- A small model bird rocks on a thin upright staff that passes through a sheet floor. This part steadies the staff where it comes through.
- Staff: 1.0 mm in diameter. It stands on its point 10 mm below the floor's top face, in a separate bearing that takes the weight.
- Floor: brass, 1 mm thick, with a reamed 2.4 mm hole on the staff's axis.
- Above: the bird's 1.8 mm sleeve begins 1.5 mm over the floor's top face and turns with the staff.
- Below: a fixed plate lies 3.6 mm under the floor's underside.
- Motion: 7° each way at most, 90 cycles a minute, for as long as the clock runs. The bird weighs up to 1.5 g, and the drive has almost no torque to spare.
- Visible from outside, among dark fittings. Dry rooms, no oil.
- 1,500 a year.

Friction matters more than precision here. The bore is 1.2 mm on a 1.0 mm staff, so it cannot bind. The staff is top-heavy on its point and always leans on the guide, but lightly, with a small part of the bird's 0.015 N. With 0.1 mm to each side, about 10.8 mm above the point, the bird can lean by only half a degree.

The bush is turned from free-cutting brass and drilled; such a loose bore needs no reaming. A 2.34 mm spigot drops into the floor with 0.06 mm of play for solder. It runs on 0.8 mm below the sheet, which makes the guide 2.6 mm long instead of 1 mm.

A collar of 3.4 x 0.8 mm rests on the floor and sets the height. It stays 0.7 mm under the turning sleeve. The bush is blackened to match its surroundings, with the soldered seat left bare.

CAD program (OpenSCAD, mm):

```openscad
// Floor bush. The loose upper guide of the floor bird's staff.

$fn = 96;
eps = 0.01;

play = 0.06;
floor_t = 1;
floor_bush_d = 2.4;
floor_bush_bore = 1.2;
lead = 0.1;  // lead-in at each end

bottom = -floor_t - 0.8;
shank_r = (floor_bush_d - play) / 2;
head_r = 3.4 / 2;
head_h = 0.8;

// Outside as corners (radius, z) from the bottom up, closed by the axis.
floor_bush_profile = [
    [0, bottom],
    [shank_r - lead, bottom],
    [shank_r, bottom + lead],
    [shank_r, 0],
    [head_r, 0],
    [head_r, head_h - lead],
    [head_r - lead, head_h],
    [0, head_h]
];

module bush() {
    difference() {
        rotate_extrude() polygon(floor_bush_profile);
        translate([0, 0, bottom - eps])
            cylinder(d = floor_bush_bore, h = head_h - bottom + 2 * eps);
    }
}

bush();
```
